A latch strap holds down the lid of a mixing drum. When the lid is off, springs pull the strap inward with 0.65 N m and something has to stop it. Please design that stop. There are two latches on a machine, so 1,000 a year.

All sizes are from the axis of the strap's 4 mm pin, seen along it. The pin crosses a steel channel, 35 mm wide inside and open toward the drum. The channel's back has its inner face 6.5 mm outward of the pin and ends 7 mm below it. A hole for an M3 screw goes through the back, 16.5 mm below the pin. The lid comes to within 13 mm on the inward side.

The strap's inner face runs 8 mm outward of the pin and, measured along the strap, ends 4 mm below it. Latched, the strap leans 22° inward, and the stop mustn't touch it then. To open, it swings 42° outward from there, and the stop mustn't hinder that either. Without the lid it may go at most 5° further inward than when latched, so that a sensor still sees it as shut. Rice, vinegar and wash water get in here.

The stop must stay clear of the latched strap yet catch it within 5°. I let its top edge do this, 24 mm up the strap from the pin. There it stands 1.2 mm off the latched strap, which is 1.2 / 24 = 0.05, or about 3°. The springs press on it with 0.65 / 0.024 = 27 N.

Acetal takes that without marking the strap, and neither vinegar nor water harms it. At 1,000 a year, I mill the block from stock.

It is 30 mm wide, which leaves 2.5 mm on each side in the channel. Its back lies flat on the channel. Above that, the outer face slopes inward, so the strap clears it, by 0.8 mm at its lower end when fully open. The inner face is 6 mm from the pin, well short of the lid.

The pin passes through a 4.3 mm hole, and one M3 screw goes into a thread 7.5 mm deep near the bottom. Together they keep the block from tipping when the strap strikes its top.

CAD program (FreeCAD, mm):

```python
"""Latch rest. Sits in the channel (POST), on the pin; it stops the shut strap when there is no lid.

Drawn for the right latch, x outward and z up. The origin is on the drum's axis, so the pin is at x = 206, z = 72.
"""

import math
import FreeCAD as App
import Part
from FreeCAD import Vector

X, Y = Vector(1, 0, 0), Vector(0, 1, 0)
PITCH = {3: 0.5, 4: 0.7, 5: 0.8, 6: 1.0, 8: 1.25, 12: 1.75, 16: 2.0}
PIN_X = 206
PIN_Z = 72
PIN_D = 4
LATCH_LEAN = 22
POST_T = 1.5
POST_X = 214
POST_HALF = 19
STRAP_N = 8
REST_S, REST_GAP, REST_X, REST_Z, REST_SCREW_Z = 24, 1.2, 200, 50, 55.5


def rounds(points, along, d, length):
    """Holes (or bosses) that start at the points."""
    return [Part.makeCylinder(d / 2, length, Vector(*p), along) for p in points]


def tapped(rows):
    """Tapped holes: (points, direction, thread, depth, blind). Blind ones are drilled three pitches deeper."""
    holes = []
    for points, along, d, depth, blind in rows:
        holes += rounds(points, along, d, depth)
        if blind:
            holes += rounds(points, along, d - PITCH[d], depth + 3 * PITCH[d])
    return holes


def polar(length, degrees, start=(0, 0)):
    return start[0] + length * math.cos(math.radians(degrees)), start[1] + length * math.sin(math.radians(degrees))


def on_strap(s, n):
    """(x, z) of a point of the shut right latch."""
    return polar(n, LATCH_LEAN, polar(s, 90 + LATCH_LEAN, (PIN_X, PIN_Z)))


REST_BACK, REST_HALF, REST_BORE = POST_X - POST_T, POST_HALF - 2 * POST_T - 1, PIN_D + 0.3
REST = [(REST_X, REST_Z), (REST_BACK, REST_Z), (REST_BACK, REST_Z + 11), on_strap(REST_S, STRAP_N - REST_GAP), (REST_X, on_strap(REST_S, STRAP_N - REST_GAP)[1])]
REST_TAPS = [([(REST_BACK, 0, REST_SCREW_Z)], X * -1, 3, 7.5, True)]

profile = Part.makePolygon([Vector(x, REST_HALF, z) for x, z in REST + REST[:1]])
rest = Part.Face(profile).extrude(Vector(0, -2 * REST_HALF, 0))
for hole in rounds([(PIN_X, -REST_HALF, PIN_Z)], Y, REST_BORE, 2 * REST_HALF) + tapped(REST_TAPS):
    rest = rest.cut(hole)

result = rest.removeSplitter()
Part.show(result)
```
